- Covers the front of a robot's lower leg. One piece must fit either leg; two per robot, 100 a year.
- Datum: the front face of the leg's bone, in its middle plane; heights from the ankle axis.
- Bone: 24 mm wide and 28 mm deep where the cover is fixed. Two 3.2 mm holes run through it from behind, at heights 172 and 242. Screws: 2.9 × 35 mm tapping.
- Knee fork: 92 mm wide, underside at height 327, front flush with the datum face. It moves with the cover.
- Knee cover: begins at height 359, where it is 102 mm wide and stands 12 mm ahead of the datum. The two should read as one surface.
- Two actuators lie behind the bone and must stay open to air and tools.
- Kicks and scrapes from furniture; indoors.

The cover is a curved half shell, symmetrical about the leg's middle so that one print serves both sides. PA12 powder suits it: tough enough for kicks, and no mould to pay off over 100 pieces.

- Wall: 2.2 mm.
- Shape: 40 mm wide at the bottom and 106 mm at the top, where it ends 1 mm below the knee cover and matches its width closely.
- Rear edge: stops about 15 to 25 mm behind the bone's front face in the upper half, so the actuators stay open.
- Fixing: two 10 mm posts inside stand on the bone. The screws come from behind, pass 28 mm of metal and bite 7 mm into 9 mm deep pilot holes. No screw shows in front.
- Top: passes round the knee fork with its full wall and at least 1 mm of air, so paint and print tolerance don't make it rub. This takes full corners, so the last figure in the two top rows of `SHIN` is 5. With rounder ones, of 3 and 3.4, even 0.6 mm of room round the fork breaks through both front corners and leaves in each a slot about 1 mm wide and 32 mm high, with sharp edges that a kick can crack.
- Knee cover: its designer is asked to raise the same figure at its lower end from 3.4 to 5. Without that, its corners lie about 4 mm further in than these, and the two don't read as one surface.

CAD program (build123d, mm):

```python
"""Shin cover. Its origin is on the floor, in the leg's middle plane; z points up and the front faces -y.

The bone's front face lies at y = -102 and the ankle axis at z = 90.
"""

import math
from bisect import bisect
from functools import cache
from itertools import accumulate
from build123d import *

KNEE_Z = 455
LEG_Y = -45
TAPPING_PILOT = 2.3
FORK_OUT = 46
KNEE_FLOOR = (-38, -26)
SHANK_FRONT = -57
SHIN_SCREWS_Z = (332, 262)
WALL = 2.2
SHIN = [(142, -20, 20, -84, -40, 3), (175, -21, 21, -99, -50, 3), (240, -26, 26, -115, -54, 2.8), (330, -35, 35, -120, -50, 2.6), (400, -50, 50, -117, -38, 5), (448, -53, 53, -113, -30, 5)]  # full corners at the top, to pass round the knee fork
SHIN_EDGE = [(-52, 120), (-72, 190), (-86, 300), (-86, 380), (-76, 452)]
UPRIGHT = Plane((0, 0, 0), (0, 0, 1), (0, 1, 0))  # rows of z, x, y
FRONT = Plane((0, 0, 0), (1, 0, 0), (0, -1, 0))  # sketches in x and z
SIDE = Plane.YZ  # sketches in y and z
CUT = Mode.SUBTRACT


def oval(x, y0, y1, z0, z1, n):
    """A superellipse across X at x, as two splines."""
    y, z, edges = (y0 + y1) / 2, (z0 + z1) / 2, []
    for high in (z1 - z, z0 - z):
        turns = [k * math.pi / 400 for k in range(401)]
        fine = [Vector(x, y + (y1 - y) * math.copysign(abs(math.cos(t)) ** (2 / n), math.cos(t)), z + high * (abs(math.sin(t)) ** (2 / n) if 0 < k < 400 else 0)) for k, t in enumerate(turns)]
        run = [0, *accumulate((b - a).length for a, b in zip(fine, fine[1:]))]
        spots = [(bisect(run, s := run[-1] * k / 16) - 1, s) for k in range(1, 16)]
        points = [fine[0], *(fine[i] + (fine[i + 1] - fine[i]) * ((s - run[i]) / (run[i + 1] - run[i])) for i, s in spots), fine[-1]]
        ways = [Vector(0, 0, way * high).normalized() * (run[-1] / 16) for way in (1, -1)]
        edges.append(Edge.make_spline(points, ways, parameters=list(range(17)), scale=False))
    return Wire(edges)


def even(rows, count=14):
    """Rows at even steps, on curves that pass through the given ones and never overshoot them."""
    steps = [math.hypot(b[0] - a[0], max(abs(v - u) for u, v in zip(a[1:5], b[1:5]))) for a, b in zip(rows, rows[1:])]
    rates = [[(v - u) / h for u, v in zip(a, b)] for a, b, h in zip(rows, rows[1:], steps)]
    slopes = [rates[0], *([2 * p * q / (p + q) if p * q > 0 else 0 for p, q in zip(a, b)] for a, b in zip(rates, rates[1:])), rates[-1]]
    out, count = [], min(count + 6, 2 * len(rows) + 1)
    for i in range(count):
        s, k = i * sum(steps) / (count - 1), 0
        while k < len(steps) - 1 and s > steps[k]:
            s, k = s - steps[k], k + 1
        t, h = s / steps[k], steps[k]
        out.append([(1 + 2 * t) * (1 - t) ** 2 * a + t * (1 - t) ** 2 * h * p + t * t * (3 - 2 * t) * b + t * t * (t - 1) * h * q for a, b, p, q in zip(rows[k], rows[k + 1], slopes[k], slopes[k + 1])])
    return out


def inset(rows, wall):
    """The rows of the face that lies one wall further in."""
    out = []
    for k, row in enumerate(rows):
        a, b = rows[max(k - 1, 0)], rows[min(k + 1, len(rows) - 1)]
        leans = [math.atan2((b[i] - a[i]) * (1 if i % 2 else -1), b[0] - a[0]) for i in range(1, 5)]
        lean = sum(leans) / 4
        sides = [row[i] + wall * (1 if i % 2 else -1) * max((1 - math.sin(lean) * math.sin(t)) / math.cos(t), 0.2) for i, t in enumerate(leans, 1)]
        out.append([row[0] - wall * math.sin(lean), *sides, row[5]])
    return out


def form(rows, at=UPRIGHT, wall=0, shut=(False, False)):
    """A smooth solid through rows. With wall: the room inside it, which runs out of each end that isn't shut."""
    rows = even(rows)
    first, last = rows[0][0] + (wall if shut[0] else -9), rows[-1][0] - (wall if shut[1] else -9)
    if wall:
        rows = inset(rows, wall)
        for end, way, station in ((0, -1, first + 8), (-1, 1, last - 8)):
            if not shut[end] and way * (station - rows[end][0]) > 0:
                rows[end][0] = station
    solid = Solid.make_loft([at * oval(*row) for row in rows])
    return (solid & at.location * slab(x=(first, last))).solid() if wall and any(shut) else solid


def curve(points, closing):
    """A face bounded by a spline through points and straight lines through closing."""
    back = [points[-1], *closing, points[0]]
    face = Face(Wire([Edge.make_spline([Vector(*p) for p in points]), *(Edge.make_line(a, b) for a, b in zip(back, back[1:]))]))
    return face if face.normal_at().Z > 0 else -face


def pull(face, plane, a, b, mode=Mode.ADD):
    """Extrudes a sketch on plane from a to b along the world axis that is square to it."""
    way = Vector(*(abs(v) for v in plane.z_dir))
    extrude(Pos(way * a) * (plane * face), amount=b - a, dir=way, mode=mode)


def slab(x=(-2000, 2000), y=(-2000, 2000), z=(-2000, 2000)):
    return Solid.make_box(x[1] - x[0], y[1] - y[0], z[1] - z[0], Plane((x[0], y[0], z[0])))


def rod(at, way, d, length):
    return Solid.make_cylinder(d / 2, length, Plane(at, z_dir=way))


def holes(spots, d, a, b, plane=Plane.XY, mode=CUT):
    """Round holes at spots of plane, from a to b along its normal."""
    with Locations(plane):
        with Locations(*[(x, y, (a + b) / 2) for x, y in spots]):
            Cylinder(d / 2, abs(b - a), mode=mode)


def hollow(outside, room, *posts):
    """A shell; the posts stay standing in its room."""
    add(outside)
    add(room.cut(*posts) if posts else room, mode=CUT)


@cache
def make_shin_cover():
    spots = [(0, z) for z in SHIN_SCREWS_Z]
    with BuildPart() as part:
        hollow(form(SHIN), form(SHIN, wall=WALL), *(rod((0, LEG_Y + SHANK_FRONT, z), (0, -1, 0), 10, 40) for z in SHIN_SCREWS_Z))
        pull(curve(SHIN_EDGE, [(50, 452), (50, 120)]), SIDE, -99, 99, CUT)
        add(slab((-FORK_OUT - 0.6, FORK_OUT + 0.6), (LEG_Y - 57.6, 0), (KNEE_Z + KNEE_FLOOR[0] - 0.6, 500)), mode=CUT)  # the least room for the knee fork; with corners this full it takes nothing off the wall
        holes(spots, TAPPING_PILOT, -LEG_Y - SHANK_FRONT, -LEG_Y - SHANK_FRONT + 9, FRONT)
    return part.part


result = make_shin_cover()
```
